The yoke carries a launch head's tilt tube, swings it from side to side, and lets 40.6 mm balls through. From the vertical sweep axis and the barrel's axis: the column has 5.25 mm pivot holes, in a shelf 30.4 mm above and through a seat 28.6 mm below, and a window 61 mm wide. The tube tilts 30° up and 20° down about a cross axis 30.5 mm ahead, on 4 mm shoulder screws; its ears are 42.2 mm apart inside, 50.2 outside, and reach 16 mm back. Its mouth, 1.5 mm ahead of the axis, has a slot above and below, 11.7 mm wide and at least 8 mm deep, to clear whatever bridges the gap there. An M4 thumb screw on the right ear, 10.5 mm behind that axis, clamps the yoke with 300 N between the ear and a 0.8 mm steel link, to hold 1 N m; the link turns with the tube, and its tail points to the tilt setting. A flat rod, 57 mm long with a 3.2 mm eye, runs 25.2 mm above the barrel's axis from a crank 59.5 mm behind with a 4.7 mm throw; it must give 16° or 11.5° each way. 20,000 a year.

The cheeks must bear the thumb screw's clamping without creeping loose, so the yoke is glass-filled nylon, moulded in one piece with its pivots.

It is a box 54.6 mm wide and 50 mm high, open front and back, whose sides run forward into two cheeks about 2 mm thick. The ears fit inside with about 0.25 mm a side at the thumb screw, which pulls its ear tight. Its slot is an arc of 10.5 mm radius, and the ends stop the tilt. Seven ticks mark settings.

Two 3 mm pins on the roof take the rod. At 17 mm from the axis the throw gives 16°, at 23.5 mm it gives 11.5°. Both lie one rod's length from the crank's centre, so the head stays centred on either.

Inside, four ramps steer the ball between the ears, and two tongues, 10 mm wide, bridge the gap that tilting opens.

CAD program (CadQuery, mm):

```python
"""Yoke. About the sweep axis, at the barrel's height."""

import math
import cadquery as cq

WAY = 43  # clear width of the ball way, for 40+ balls of up to 40.6; the tilt tube's mouth is 42.2
RIB_DRAFT = 0.6
HOOD_UNDER = 204
BARREL_Z = 236
SWEEP_Y = -24.5
YOKE_HALF = 27.3
YOKE_H = 50
YOKE_WALL = 2.2
YOKE_FRONT = -19.5
YOKE_BACK = 8
YOKE_PIN = 5
THRUST_Z = 207.4
SHELF_Z = 266.4
CRANK_Y = 35
LEVER_R = 17
NARROW_LEVER_R = 23.5
LEVER_PIN_D = 3
LEVER_PIN_H = 1.7
LEVER_ANGLE = math.degrees(math.asin(LEVER_R / (CRANK_Y - SWEEP_Y)))
NARROW_ANGLE = math.degrees(math.asin((NARROW_LEVER_R**2 + LEVER_R**2) / (2 * NARROW_LEVER_R * (CRANK_Y - SWEEP_Y))))
TILT_Y = -55
TILT_DOWN = 20
TILT_UP = 30
TILT_MARKS = 7
LOCK_R = 10.5
EAR_OUT = 25.1
GUIDE_Y, GUIDE_RAMP, GUIDE_W, TONGUE_W, TONGUE_ENDS = 18, 11, 2.4, 10, (0, 4.5)  # the yoke's ribs, and its floor's and roof's tongues
PIVOT_D = 4


def polar(r, angle, centre=(0, 0)):
    return (centre[0] + r * math.cos(math.radians(angle)), centre[1] + r * math.sin(math.radians(angle)))


def post(d, start, end, y=0, chamfer=0):
    """A round post between two heights, or a cored hole if cut; it narrows by RIB_DRAFT towards its end."""
    slope = math.tan(math.radians(RIB_DRAFT))
    way = math.copysign(1, end - start)
    end_r = d / 2 - abs(end - start) * slope
    points = [(0, start), (d / 2, start), (end_r + chamfer * slope, end - way * chamfer)]
    if chamfer:
        points.append((end_r - chamfer, end))
    points.append((0, end))
    return cq.Workplane("XZ", origin=(0, y, 0)).polyline(points).close().revolve(360, (0, 0, 0), (0, 1, 0))


GUIDES = TILT_Y + GUIDE_Y - SWEEP_Y  # y of the ribs' front ends


def flared(width, height, length, taper):
    """A rectangular room that widens by taper from the ribs' ends to the back."""
    spread = 2 * length * math.tan(math.radians(taper))
    return (
        cq.Workplane("XZ", origin=(0, GUIDES + length, 0))
        .rect(width + spread, height + spread)
        .extrude(length, taper=taper)
    )


def yoke_guides():
    """Four ramps centre the ball between the tube's ears, and two tongues bridge the gap that tilting opens."""
    length = YOKE_BACK - GUIDES
    ribs = cq.Workplane("ZX", origin=(0, GUIDES, 0)).rect(GUIDE_W, 2 * YOKE_HALF - 2).extrude(length, taper=RIB_DRAFT)
    strips = cq.Workplane("ZX", origin=(0, GUIDES, 0)).rect(YOKE_H - 0.8, TONGUE_W).extrude(length, taper=RIB_DRAFT)
    guides = ribs.union(strips).cut(flared(WAY, WAY, 30, GUIDE_RAMP))
    inner, outer = WAY / 2, YOKE_H / 2 - 0.4
    for side, end in zip((-1, 1), TONGUE_ENDS):
        guides = guides.union(
            cq.Workplane("XZ", origin=(0, GUIDES, side * (inner + outer) / 2))
            .rect(TONGUE_W, outer - inner)
            .extrude(GUIDE_Y - end, taper=RIB_DRAFT)
        )
    return guides


pivot, top = (TILT_Y - SWEEP_Y, 0), YOKE_H / 2
pin_top, pin_bottom = SHELF_Z + 2.6 - BARREL_Z, HOOD_UNDER + 0.2 - BARREL_Z

tip = (pivot[0] - 5.4, 0)
body = (
    cq.Workplane("YZ")
    .polyline([(YOKE_BACK, -top), (YOKE_BACK, top), (YOKE_FRONT, top), tip, (YOKE_FRONT, -top)])
    .close()
    .extrude(YOKE_HALF, both=True)
    .edges("<Y")
    .fillet(4.6)
)
body = body.union(
    cq.Workplane("XY", origin=(0, 0, top - YOKE_WALL - 1))
    .box(49, YOKE_BACK + 3, YOKE_WALL + 1, centered=(True, False, False))
)

# The inside of the yoke, which two slides form: from the ribs' ends to the front, and to the back.
room = flared(2 * (EAR_OUT + 0.16), YOKE_H - 2 * YOKE_WALL, 50, RIB_DRAFT)
body = body.cut(room).cut(room.mirror("XZ", (0, GUIDES, 0)))
body = body.union(yoke_guides())

# the upper and lower pins, and their shoulders
body = body.union(post(8, top, SHELF_Z - 0.4 - BARREL_Z, y=1.2))
body = body.union(post(YOKE_PIN, top, pin_top, chamfer=0.4))
body = body.union(post(8, -top, THRUST_Z - BARREL_Z))
body = body.union(post(YOKE_PIN, -top, pin_bottom, chamfer=0.4))

# the rod is set on one of these: 16 or 11.5 degrees each way
for spot in (polar(LEVER_R, LEVER_ANGLE), polar(NARROW_LEVER_R, NARROW_ANGLE)):
    body = body.union(
        cq.Workplane("XY", origin=(*spot, top))
        .circle(LEVER_PIN_D / 2)
        .extrude(LEVER_PIN_H)
        .faces(">Z")
        .edges()
        .chamfer(0.3)
    )

body = body.cut(post(2.1, pin_top, pin_top - 6))
body = body.cut(post(2.1, pin_bottom, pin_bottom + 6))
body = body.cut(
    cq.Workplane("YZ", origin=(-YOKE_HALF, *pivot)).circle((PIVOT_D + 0.2) / 2).extrude(2 * YOKE_HALF)
)

# the thumb screw's slot, whose ends stop the tilt
start, end = -TILT_UP + 0.8, TILT_DOWN - 0.8
middle, slot_r = (start + end) / 2, 4.3 / 2
body = body.cut(
    cq.Workplane("YZ", origin=(YOKE_HALF, *pivot))
    .moveTo(*polar(LOCK_R + slot_r, start))
    .threePointArc(polar(LOCK_R + slot_r, middle), polar(LOCK_R + slot_r, end))
    .threePointArc(polar(slot_r, end + 90, polar(LOCK_R, end)), polar(LOCK_R - slot_r, end))
    .threePointArc(polar(LOCK_R - slot_r, middle), polar(LOCK_R - slot_r, start))
    .threePointArc(polar(slot_r, start - 90, polar(LOCK_R, start)), polar(LOCK_R + slot_r, start))
    .close()
    .extrude(-3)
)

# seven tilt settings, read at the link's tail and held by friction
body = body.cut(
    cq.Workplane("YZ", origin=(YOKE_HALF, *pivot))
    .polarArray(LOCK_R + 7.5, -TILT_UP, TILT_UP + TILT_DOWN, TILT_MARKS)
    .rect(3, 0.8)
    .extrude(-0.3)
)

result = body
```
